The hollow iron arm of a welding robot has two round openings left from casting, and each needs a lid. That makes 400 lids a year.

Each opening is 110 mm across, in a flat machined face of 150 mm diameter. Four M5 threads lie on a 132 mm circle in that face, at 45° to the arm's length, 12 mm deep. Nothing presses on the lid. It has to keep spatter and dust out of the arm, and nothing thicker than a 1 mm wire may get past it. People reach past it when they work on the cables, and it shows from outside.

The lid carries no load, so a flat disc is enough. It is laser-cut from 2 mm S235 sheet, stiff enough to lie flat on the face between four screws without a seal or a folded rim.

At 150 mm it ends flush with the machined face: no edge stands out to catch a sleeve, and 20 mm of overlap all round the opening closes the way for a wire. The four 5.5 mm holes give the M5 screws half a millimetre of play, which takes up the tolerance of the drilled circle.

The disc is tumbled to take the sharp edge off, then powder coated against rust. It is the same either way up before coating, and one lid fits both openings.

The model, in FreeCAD:

```python
"""Core cover."""

import math
import FreeCAD as App
import Part
from FreeCAD import Vector


def polar(r, angle):
    return r * math.cos(math.radians(angle)), r * math.sin(math.radians(angle))


def ring(count, pitch_d):
    return [polar(pitch_d / 2, 180 / count + 360 * k / count) for k in range(count)]


CLEARANCE = {3: 3.4, 4: 4.5, 5: 5.5, 6: 6.6, 8: 9, 10: 11, 12: 13.5, 16: 17.5}
CORE_COVER_SPOTS = ring(4, 132)
COVER_SHEET = 2

disc = Part.makeCylinder(150 / 2, COVER_SHEET)
holes = [
    Part.makeCylinder(CLEARANCE[5] / 2, COVER_SHEET + 2, Vector(x, y, -1))
    for x, y in CORE_COVER_SPOTS
]

result = disc.cut(holes)
Part.show(result)
```
